This tube carries the scrubbing brushes of a pool robot and passes drive from one side to the other. There are two in each robot, so 40,000 a year.

Datum: the tube's axis, with 90° pointing at the brush joint. A toothed wheel closes each end; their shoulders are 313 mm apart. Each wheel has a spigot 20 mm long, 50.0 mm across at its tip and 50.4 at its shoulder. It has four slots 4.3 mm wide at 45°, 135°, 225° and 315°, and one 12.2 mm wide at 90°, all open down to 20.5 mm from the axis.

Two soft brush mats, bore 54.8 mm, are wrapped round the tube side by side. At 0°, 180° and 270° they have recesses 4 mm wide, out to radius 29.3. At 90° their two edges stand 1.6 mm apart and turn inward to radius 23.6, together with this gap 5.4 mm wide at the neck and 7.0 over their barbs.

Peak torque is 4.7 N m at 52 rpm, always wet. The owner must be able to change the mats with the tube in place.

All the features asked for run lengthwise, so one extruded section can carry them, sawn to 313 mm. PVC extrudes well and lives in pool water.

The tube is 56 mm outside and 51 inside. The 54.8 mm mats go on slightly stretched. Three outside keys, 4 mm wide and 1.3 high, stop them from turning. Four inside keys, 4 mm wide and 2.5 deep, enter the wheels' slots and carry the torque without screws.

At 90° a groove takes both mat edges. Its mouth is 5.4 mm and it opens to 8.4 mm inside, so the barbs catch behind two lips and can be pressed in from outside. A slot right through the wall would leave an open section, weak in torsion. The groove therefore has its own floor and sides, 1.7 mm thick, and the section stays closed. At 4.7 N m the shear stress there is then only about 0.6 MPa.

The model, in CadQuery:

```python
"""Roller tube."""

import cadquery as cq

TUBE_D, TUBE_BORE, TUBE_END, TUBE_KEYS = 56, 51, 156.5, 4
GROOVE_MOUTH = 5.4
GROOVE_W = 8.4
GROOVE_FLOOR = 23.4
GROOVE_WALL = 1.7


def tube_section():
    return (
        cq.Sketch()
        .circle(TUBE_D / 2)
        .parray(TUBE_D / 2, 0, 360, TUBE_KEYS)
        .rect(2.6, 4)
        .reset()
        .circle(TUBE_BORE / 2, mode="s")
        .parray(TUBE_BORE / 2, 45, 360, TUBE_KEYS)
        .rect(5, 4)
        .reset()
        .circle(TUBE_D / 2 + 1.3, mode="i")
        # a groove with two lips takes the place of one key
        .push([(0, GROOVE_FLOOR - GROOVE_WALL + 4.5 / 2)])
        .rect(GROOVE_W + 2 * GROOVE_WALL, 4.5)
        .reset()
        .push([(0, GROOVE_FLOOR + 2.7 / 2)])
        .rect(GROOVE_W, 2.7, mode="s")
        .reset()
        .push([(0, GROOVE_FLOOR + 8 / 2)])
        .rect(GROOVE_MOUTH, 8, mode="s")
        .reset()
        .clean()
    )


section = tube_section()
tube = (
    cq.Workplane("XY")
    .workplane(offset=-TUBE_END)
    .placeSketch(section)
    .extrude(2 * TUBE_END)
)

result = tube
```
